Each of a spraying drone's six motor pods is open at the bottom, and this part shuts it. On two pods it also carries a boom hanger. One design must serve all six: 360 a year.

Heights are from the arm's centre line, on the pod's axis.
- Pod: a recess 62.5 mm across, from −29.5 up to a shoulder at −26.5. The mouth above is 58 mm.
- Two M3 threads, 27 mm either side of the axis, lie high up in the motor's carrier.
- The speed controller's underside is at −21, with a round hollow 25 mm across up to −14.5.
- The motor draws its cooling air in from below, and spray that gets in must run out.
- Hanger: a 15 mm aluminium tube, coming up the axis. Below the pod it bends aft, and holds the boom 593 mm from the axis. There the boom pulls on it with up to 30 N in a hard landing.

The part is round, carries a bonded metal tube and sits in chemical spray, so I turn it from 6061 aluminium and drill the holes afterwards.

A flat disc, 62 mm across and 3.5 mm thick, drops into the pod's recess and bears on its shoulder. Two counterbored holes take long screws up to the motor's carrier.

The hanger needs length for its bond, and the hollow in the controller offers it. A 21 mm cup rises to −15.5, 1 mm short of the hollow's roof, with a 15.1 mm bore. About 12 mm of tube is bonded: π × 15 × 12 = 565 mm², so 30 N straight down gives under 0.1 MPa. But the boom hangs 593 mm off the axis, so its pull also bends the joint, with up to 30 × 0.593 = 17.8 N m. Taken by shear along the tube alone, that is 17,800 / (π × 7.5² × 12) = 8.4 MPa. A toughened epoxy on etched aluminium bears about 20 MPa when new, so the bond holds, but only by a factor of about 2.4. The cup's end is closed.

Eight 9 mm holes round the cup give 509 mm² for air, and let the liquid out. For that the disc's top is flat, level with the pod's shoulder at −26.5. A thinner web with its top at −25 would stand 1.5 mm above the rim, and a ring outside the holes would keep about 1.4 ml of spray. The full 3.5 mm also adds to the bond's length. The disc lies 5.5 mm below the controller, so the air can spread to its edges.

The model, in FreeCAD:

```python
"""Pod cover."""

import math
import FreeCAD as App
import Part
from FreeCAD import Vector

UP = Vector(0, 0, 1)


def polar(r, angle):
    return r * math.cos(math.radians(angle)), r * math.sin(math.radians(angle))


POD_BOTTOM = -30
COVER_SCREWS = [(0, 27), (0, -27)]
INLET_D, INLETS = 9, [polar(16, 45 * k) for k in range(8)]  # the bell draws air in here, over the speed controller and up through the stator; they drain the pod too, as the disc's top is flat
HANGER_D = 15
COVER_SOCKET = -17.5
# corners (d, z)
OUTSIDE = [(60, POD_BOTTOM), (62, -29), (62, -26.5), (21, -26.5), (21, -15.5)]
INSIDE = [(16.1, POD_BOTTOM), (HANGER_D + 0.1, -29.5), (HANGER_D + 0.1, COVER_SOCKET), (0, COVER_SOCKET), (0, -15.5)]


def spin(outside, inside):
    """Revolves a turned section."""
    points = [Vector(d / 2, 0, z) for d, z in outside + inside[::-1]]
    section = Part.Face(Part.makePolygon(points + points[:1]))
    return section.revolve(Vector(0, 0, 0), UP, 360)


piece = spin(OUTSIDE, INSIDE)

for x, y in COVER_SCREWS:
    at = Vector(x, y, POD_BOTTOM)
    piece = piece.cut(Part.makeCylinder(3.4 / 2, 5, at, UP))
    piece = piece.cut(Part.makeCylinder(6 / 2, 2, at, UP))  # counterbore

for x, y in INLETS:
    piece = piece.cut(Part.makeCylinder(INLET_D / 2, 4, Vector(x, y, POD_BOTTOM), UP))

result = piece
Part.show(result)
```
